- Housing for the upper half of a touch screen that overhangs the front edge of a scanner's sheet metal deck. The lower half is held by the sloping front sheet.
- Datum: the deck's front edge, on the screen's centre line, taken as the sharp corner where the planes of deck and front sheet meet. The 1.2 mm sheet is bent there at an outside radius of 11 mm. The front sheet leans back 32.4 degrees from the vertical, and the screen continues that plane.
- Screen: 191 mm wide, reaching 60 mm up the slope from the datum. Two M3 threads 82 mm either side of centre, 23.7 mm up the slope.
- Its rear box is 140 × 38 mm and 14 mm deep, centred 31.7 mm up the slope.
- The lead comes through a 28 mm hole in the deck, 65 mm behind the edge.
- Free deck: 200 mm behind the edge, 135 mm to the left and 200 mm to the right.
- A hand may lean on it with 80 N.
- 60 a year, indoors.

A sloping box with a window, thick ends and a hollow middle would need a costly mould for 60 pieces a year. I print it in PA12 powder and dye it black.

The front face continues the sheet's slope and rises 63 mm above the deck, so the screen's top edge lies fully on it. It is 219 mm wide, which leaves a margin beside the 191 mm screen. From the crest the back falls to the deck 142 mm behind the edge. The front foot reaches 6 mm out over the sheet's bend and leaves a groove under it, up to 1.8 mm high.

Walls are 3 mm. The underside is open over the hollow, which lets the powder out and the lead in. An opening of 141 × 39 mm clears the screen's rear box by 0.5 mm all round, and two 3.4 mm holes take the screen's upper screws. The ends are solid for 14 mm, so that four tapping screws from under the deck find solid material. The upper corners are rounded at 8 mm for hands.

The part in CadQuery (millimetres):

```python
"""Console wedge, in the scanner's frame: x to the right, y to the rear, z up. The brief's datum lies at (-261.5, -435, 297)."""

from math import dist
import cadquery as cq

RIGHT = (1, 0, 0)
SIDES = (1, -1)
CLEAR = {2.5: 2.9, 3: 3.4, 4: 4.5, 5: 5.5, 6: 6.6, 10: 11}
SOLE = 30
DECK = 297
STEEL_T = 1.2
NOSE = [(-425, SOLE), (-503, 190), (-435, DECK)]  # (y, z): sole, tip, deck edge
SCREEN_AT = (-261.5, 124.5)
SCREEN_BOX, SCREEN_HOLES = (140, 38, 14, 34), (82, 26, -52)
WEDGE_X, WEDGE_TOP, WEDGE_REAR, WEDGE_WALL, WEDGE_R = (-367, -148), 360, -293, 3, 8
WEDGE_SCREWS = [(x, y) for x in (-360, -155) for y in (-400, -340)]


def slant(a, b):
    """The plane of a front facet that runs from (y, z) = a up to b, looking outward."""
    return cq.Plane(origin=(0, *a), xDir=RIGHT, normal=(0, a[1] - b[1], b[0] - a[0]))


BREAST = slant(*NOSE[1:])


def toward(a, b, length):
    return tuple(p + (q - p) * length / dist(a, b) for p, q in zip(a, b))


lip = NOSE[2]
crest = toward(lip, NOSE[1], -(WEDGE_TOP - DECK) / BREAST.yDir.z)
section = [lip, (WEDGE_REAR, DECK), (crest[0] + 9, WEDGE_TOP), crest]
width = WEDGE_X[1] - WEDGE_X[0]

wedge = (
    cq.Workplane("YZ", origin=(WEDGE_X[0], 0, 0))
    .polyline(section)
    .close()
    .extrude(width)
)
wedge = wedge.edges("|X and >Z").edges("<Y").fillet(3)
wedge = wedge.edges("|X and >Z").edges(">Y").fillet(5)

envelope = (
    cq.Workplane("XY", origin=(WEDGE_X[0], lip[0], DECK))
    .box(width, WEDGE_REAR - lip[0], WEDGE_TOP - DECK, centered=False)
    .edges("|Y and >Z")
    .fillet(WEDGE_R)
)
wedge = wedge.intersect(envelope)

# hollow between its two ends
hollow = (
    cq.Workplane("YZ", origin=(WEDGE_X[0] + 2 * 7, 0, 0))
    .polyline(section)
    .close()
    .offset2D(-WEDGE_WALL)
    .extrude(width - 4 * 7)
)
mouth = cq.Workplane("XY", origin=(WEDGE_X[0] + 2 * 7, lip[0] + 6, DECK)).box(
    width - 4 * 7, WEDGE_REAR - 14 - (lip[0] + 6), WEDGE_WALL, centered=False
)
wedge = wedge.cut(hollow.union(mouth))

screen = (
    cq.Workplane(BREAST)
    .center(*SCREEN_AT)
    .center(0, SCREEN_BOX[3])
    .rect(SCREEN_BOX[0] + 1, SCREEN_BOX[1] + 1)
    .extrude(-WEDGE_WALL - 1)
)
screen_screws = (
    cq.Workplane(BREAST)
    .center(*SCREEN_AT)
    .pushPoints([(s * SCREEN_HOLES[0], SCREEN_HOLES[1]) for s in SIDES])
    .circle(CLEAR[3] / 2)
    .extrude(-WEDGE_WALL)
)
foot_screws = (
    cq.Workplane("XY", origin=(0, 0, DECK - STEEL_T))
    .pushPoints(WEDGE_SCREWS)
    .circle(2.8 / 2)
    .extrude(12)
)
wedge = wedge.cut(screen).cut(screen_screws).cut(foot_screws)

result = wedge
```
